Each track gearbox has a cross shaft that comes out on both sides, and each side needs a closure that carries the shaft's bearing and keeps out water at 0.6 MPa. With four in a crawler, that's 400 a year.

All positions are from the gearbox's middle, outward along the 8 mm shaft. The bearing is 8 x 16 x 5 and starts at 9 mm. It sees up to 450 N across and 180 N outward. Two rotary seals, 8 x 15 x 3, go outboard of it. The aluminium case ends at 16 mm in a round boss, 33 mm across, with a 27 mm hole. You may open that hole to 30 mm, down to 7.5 mm from the middle.

A sprocket turns closely round the outside. It leaves 34 mm of diameter out to 18 mm, and 20 mm from there to 21.5 mm. The closure must come off for repairs before the sprocket is fitted again.

There's no room for screws beside the bearing, so the cap is itself a screw: an M28 x 1 thread, 3.5 mm long, draws a 33 mm flange onto the boss. Two 2.5 mm holes in the flange take a pin spanner.

It is turned from 6061-T6 and anodised. Thread, O-ring groove and bearing seat come from one chucking, so the shaft runs true to the case. The bearing seats against a shoulder at 14 mm, which takes the outward 180 N.

The two seals fill a 15 mm bore from 15 to 21 mm. A wall 0.7 mm thick with an 8.6 mm hole backs them. Water pushes on it with 0.6 x 126 = 76 N, only 2.7 MPa of shear at its 13 mm edge.

Outside, a 1.5 mm O-ring lies in a groove 26.1 mm across and is squeezed by 20% in a 28.5 mm bore. The snout is 19 mm, so the sprocket clears the cap by 0.5 mm all round.

The model, in FreeCAD:

```python
"""Bearing cap."""

import math
import FreeCAD as App
import Part
from FreeCAD import Vector

SIDES = (1, -1)  # left, right
Z = Vector(0, 0, 1)
BEARINGS = {"688": (8, 16, 5), "6803": (17, 26, 5)}  # bore, outside, width
GROOVE_DEEP = 1.2
LEAD = 0.4  # lead-in chamfer
PRESS = 0.006  # K7 seats lie so much under a bearing's outside diameter, k5 journals so much over its bore
BOSS_X = 16
BOSS_D = 33
CAP_THREAD, CAP_SEAL_D, CAP_IN, CAP_THREAD_X, CAP_FLANGE_X, CAP_OUT, CAP_SNOUT_D = 28, 28.5, 9, 12.5, 17.5, 21, 19
CAP_SPANNER_R = 11.5
SHAFT_SEAL, SEAL_BACK = (8, 15, 3), (8.6, 0.7)  # bore and thickness of the wall that backs the seals against the water


def chamfered(profile):
    """A turned profile's corners (r, z) or (r, z, chamfer) as plain points."""
    points = []
    for k, c in enumerate(profile):
        near = [profile[k - 1], profile[(k + 1) % len(profile)]] if len(c) > 2 else []
        points += [tuple(round(c[i] + (n[i] - c[i]) * c[2] / math.dist(n[:2], c[:2]), 4) for i in (0, 1)) for n in near] or [c]
    return points


def section(profile):
    """The half section that revolves about Z."""
    points = [Vector(r, 0, z) for r, z in chamfered(profile)]
    return Part.Face(Part.makePolygon(points + points[:1]))


def drilling(d, depth, mouth):
    """A hole that runs down Z from its mouth."""
    r = d / 2
    point = r / math.tan(math.radians(70))
    floor = mouth - Z * depth
    return Part.makeCylinder(r, depth, floor).fuse(Part.makeCone(r, 0, point, floor, -Z))


def bearing_seat(number):
    _, outside, width = BEARINGS[number]
    return outside - PRESS, width


def bearing_cap_profile():
    bearing_d, bearing_w = bearing_seat("688")
    seals, land = CAP_OUT - 2 * SHAFT_SEAL[2], CAP_SEAL_D / 2 - 0.03
    root = CAP_SEAL_D / 2 - GROOVE_DEEP
    return [(bearing_d / 2, CAP_IN, LEAD), (CAP_THREAD / 2, CAP_IN, 0.7), (CAP_THREAD / 2, CAP_THREAD_X), (root, CAP_THREAD_X), (root, BOSS_X - 1), (land, BOSS_X - 1), (land, BOSS_X),
            (BOSS_D / 2, BOSS_X), (BOSS_D / 2, CAP_FLANGE_X, 0.3), (CAP_SNOUT_D / 2, CAP_FLANGE_X), (CAP_SNOUT_D / 2, CAP_OUT, 0.3), (SHAFT_SEAL[1] / 2, CAP_OUT, LEAD), (SHAFT_SEAL[1] / 2, seals),
            (SEAL_BACK[0] / 2, seals), (SEAL_BACK[0] / 2, seals - SEAL_BACK[1]), (6.5, seals - SEAL_BACK[1]), (6.5, CAP_IN + bearing_w), (bearing_d / 2, CAP_IN + bearing_w)]


cap = section(bearing_cap_profile()).revolve(Vector(0, 0, 0), Z, 360)
for s in SIDES:
    cap = cap.cut(drilling(2.5, 2, Vector(s * CAP_SPANNER_R, 0, CAP_FLANGE_X)))  # for a pin spanner

result = cap.removeSplitter()
Part.show(result)
```
